This is the fixed half of a sealed 48 V battery connector on an outdoor power supply. Sizes count from the wall's outer face and the port's axis.

- Wall: window 17.5 wide × 18 high; M3 threads at (±12.5, ±16.5).
- Wall seal: silicone ring 1.5 thick, 1.6 wide, 19 × 21.5 inside.
- Two barbed copper blades, 1.5 × 9, at x = ±3.75, pushed in from behind; their steps seat 12 behind the wall.
- Plug: nose 19.35 × 21.85, its front 4 out when home. It has grooves 3.8 wide and 2.8 deep, at x = -3.5 above and 0 below. Its face seal needs a flat rim 16 out.
- Latch lever: spring steel cheeks 23.9 apart when fitted, each bent 1.2° further in when free, with 4.2 holes, turning 9.5 out. It swings 40°, must stay where it is put, and pulls up to 90 N.
- Room: 17.2 towards +x; 15 towards -x, to the rubber lip of a service port's cap, which lies 2 thick on the wall from z = -20.5 to 2.5; 20.4 above and below.
- IP65, -40 to +50 °C, flame-retardant; 20,000 a year.

Insulation, pivots and keys in one piece point to moulding, in PA6-GF30 of V0 grade.

A flange 30.5 × 40 × 3.5 mm takes four screws. A recess 1.2 mm deep in its back squeezes the 1.5 mm ring by 20%. The shroud has 2 mm walls, and its rim stands 16 mm out for the plug's seal. Two ribs, 3 mm wide and 2.5 mm proud, enter the plug's grooves with 0.4 mm to spare on each side.

Slots of 1.45 × 8.95 mm grip the blades in the floor. Behind it, sleeves 12 mm long insulate them from the wall and seat their steps.

The lever turns on 4 mm pegs. At 45 N each, with the cheek centred 0.6 mm out, bending is 27 / 6.3 = 4.3 MPa. Collars 0.2 mm proud give the cheeks something to pinch, so the lever stays put. Ledges on the sides stop it at both ends of its swing.

The flange reaches 15.75 mm from the axis towards +x. As much towards -x would overlap the lip of the service port's cap, which begins at 15 mm, by 0.75 mm. So that side is 1 mm narrower: it ends at 14.75 mm and leaves a gap of 0.25 mm, more than the 0.2 mm by which the flange can shift on its screws. Only 0.5 mm of rim is left beside the two screw holes there, but it carries little: the 5.6 mm heads keep nine tenths of their seats. The lower head reaches 0.3 mm over the lip, 1.5 mm above it, and the rubber bends past it when the cap is pulled.

CAD program (FreeCAD, mm):

```python
"""Battery socket."""

import math

import FreeCAD as App
import Part
from FreeCAD import Vector

BODY_H = 26
BODY_R = 3
SKIN = 2
PORT_DRAFT = 0.6
BATTERY, LOAD, MAINS = 23.5, 19.5, 28.5  # body widths
POLES = {BATTERY: (-3.75, 3.75), LOAD: (-3.75, 3.75), MAINS: (-8, 0, 8)}
KEY_X = {BATTERY: -3.5, LOAD: 3.5, MAINS: 7}
KEY_RIB = (3, 5)
PORT_FLANGE, FLANGE_H, SCREW_Z, SHROUD = 3.5, 40, 16.5, 16
SEAL_GAP = 1.2
SEAL_W = 1.6
SEAL_STRETCH = 0.3
PLUG_PLAY = 0.15
PIVOT = 9.5
PEG_D = 4
COLLAR_D = 6
BLADE_T = 1.5
BLADE_H = 9
BLADE_SLEEVE = 12
LEVER_PLAY = 0.2
EYE_R = 4.5
CHEEK_FOOT = -7
M3_CLEAR = 3.4
FLANGE_TRIM = 1  # off the flange's -x side, which clears the lip of the service port's cap


def bar(start, end, width, height, radius=0, taper=0):
    """An oblong along y, full size at start and narrowed by the draft at end, its long edges rounded."""
    length = abs(end - start)
    draft = length * math.tan(math.radians(taper))
    (y1, x1, z1), (y2, x2, z2) = sorted([
        (start, width / 2, height / 2),
        (end, width / 2 - draft, height / 2 - draft),
    ])
    body = Part.makeWedge(-x1, y1, -z1, -z2, -x2, x1, y2, z1, z2, x2)
    if radius:
        body = body.makeFillet(radius, [e for e in body.Edges if e.BoundBox.YLength > length / 2])
    return body


def port_screws(width):
    """Wide flanges take four screws, narrow ones two across the corners."""
    x = width / 2 + 0.75
    return [(-x, SCREW_Z), (x, -SCREW_Z)] + ([] if width == LOAD else [(x, SCREW_Z), (-x, -SCREW_Z)])


def hollow(start, end, width):
    """The inside of a socket or hood."""
    return bar(start, end, width - 2 * SKIN, BODY_H - 2 * SKIN, 1.2, PORT_DRAFT)


def keys(width, size, start, end):
    """A key above, whose place differs from port to port, and one below: no plug enters another port, or its own upside down."""
    z = BODY_H / 2 - SKIN
    key = bar(-start, -end, *size, taper=PORT_DRAFT)
    upper = key.translated(Vector(KEY_X[width], 0, z))
    lower = key.translated(Vector(0, 0, -z))
    return [upper, lower]


def pegs(width, depth, diameter=PEG_D, proud=2.0):
    reach = width / 2 + proud
    return Part.makeCylinder(diameter / 2, 2 * reach, Vector(-reach, -depth, 0), Vector(1, 0, 0))


def seal_ring(width, length, room=0.0, stretch=0.0):
    inner = [size - 2 * SKIN - PLUG_PLAY - SEAL_STRETCH for size in (width, BODY_H)]
    ring = bar(0, -length, inner[0] + 2 * (SEAL_W + room), inner[1] + 2 * (SEAL_W + room), 1 + SEAL_W + room)
    return ring.cut(bar(0, -length, inner[0] + stretch, inner[1] + stretch, 1))


width = BATTERY

flange = bar(0, -PORT_FLANGE, width + 8 - FLANGE_TRIM, FLANGE_H, 2.5, 1)
socket = (
    flange.translated(Vector(FLANGE_TRIM / 2, 0, 0))
    .fuse(bar(-PORT_FLANGE, -SHROUD, width, BODY_H, BODY_R, PORT_DRAFT))
    .fuse(pegs(width, PIVOT))
    .fuse(pegs(width, PIVOT, COLLAR_D, LEVER_PLAY))
)

# stops for the open lever
socket = socket.fuse(
    bar(-PORT_FLANGE, -(PIVOT - EYE_R), width + 3, 3.5).translated(Vector(0, 0, 4.75))
)
# and for the shut one, with no plug in
socket = socket.fuse(
    bar(-PORT_FLANGE, -(SHROUD - 1), width + 3, 2, taper=PORT_DRAFT).translated(Vector(0, 0, CHEEK_FOOT - 1.2))
)

socket = socket.cut(
    hollow(-SHROUD, -PORT_FLANGE, width).cut(keys(width, KEY_RIB, PORT_FLANGE, SHROUD - 1.5))
)
# the inner edge of the mouth
mouth = [
    e for e in socket.Edges
    if e.BoundBox.YMax < -SHROUD + 0.1
    and abs(e.CenterOfMass.x) < width / 2 - SKIN + 0.2
    and abs(e.CenterOfMass.z) < BODY_H / 2 - SKIN + 0.2
]
socket = socket.makeChamfer(0.4, mouth)
socket = socket.cut(seal_ring(width, SEAL_GAP, 1, SEAL_STRETCH))

for x in POLES[width]:  # a sleeve takes each blade through the wall
    sleeve = bar(0, BLADE_SLEEVE, BLADE_T + 3.4, BLADE_H + 3.4, taper=PORT_DRAFT)
    slot = bar(BLADE_SLEEVE, 0, BLADE_T + 0.4, BLADE_H + 0.4, taper=PORT_DRAFT)
    socket = socket.fuse(sleeve.translated(Vector(x, 0, 0))).cut(slot.translated(Vector(x, 0, 0)))

blades = [
    bar(0, -PORT_FLANGE, BLADE_T - 0.05, BLADE_H - 0.05).translated(Vector(x, 0, 0))
    for x in POLES[width]
]
screws = [
    Part.makeCylinder(M3_CLEAR / 2, PORT_FLANGE, Vector(x, 0, z), Vector(0, -1, 0))
    for x, z in port_screws(width)
]
socket = socket.cut(blades).cut(screws)

result = socket.removeSplitter()
Part.show(result)
```
